Two parallel cross tubes in a welding fixture need tying together so that neither can be pushed away from the other.

Their centre lines are 900 mm apart. Each is 60 mm wide with a flat top, both tops are level, and each has an M6 thread on its centre line for this part. The tubes are welded in place, so expect their spacing to be off by up to half a millimetre. The tie must come off again with a hex key. Keep it under 8 mm thick, without the screw heads, and inside the tubes' outer edges.

It sees a pull of up to 1,000 N along its length and nobody stands on it. Indoors, some spatter. Two per fixture: 600 a year.

Flat bar is enough: 40 × 5 mm in S235, sawn to 940 mm. At a screw hole the section left is (40 − 6.6) × 5 = 167 mm², so 1,000 N of pull gives 6 MPa. Stiffness decides the thickness instead. Over 900 mm the bar sags about 1.5 mm under its own weight; at 3 mm thick it would sag about 4 mm.

The two holes are 6.6 mm, 900 mm apart. Each gives the screw 0.3 mm of play, together 0.6 mm, which covers the half millimetre that welding may shift the tubes.

The ends run 20 mm past the holes. That leaves plenty of metal beside each screw and stops 10 mm short of the tube's outer edge.

The bar is symmetrical, so it fits either way round. Both holes are drilled in one jig, which fixes their distance.

CAD program (CadQuery, mm):

```python
"""Tie bar."""

import cadquery as cq


def grid(xs, ys):
    return tuple((x, y) for x in xs for y in ys)


def both(value):
    return -value, value


CLEARANCE = {3: 3.4, 4: 4.5, 5: 5.5, 6: 6.6, 8: 9, 10: 11, 12: 13.5, 16: 17.5, 20: 24}
CROSS_RAILS_X = (-345, 555)
TIE = (40, 5)

TIE_SCREWS = grid(both((CROSS_RAILS_X[1] - CROSS_RAILS_X[0]) / 2), (0,))
TIE_LENGTH = 2 * TIE_SCREWS[1][0] + TIE[0]

bar = (
    cq.Workplane("XY")
    .box(TIE_LENGTH, *TIE)
    .faces(">Z")
    .workplane()
    .pushPoints(TIE_SCREWS)
    .hole(CLEARANCE[6])
)

result = bar
```
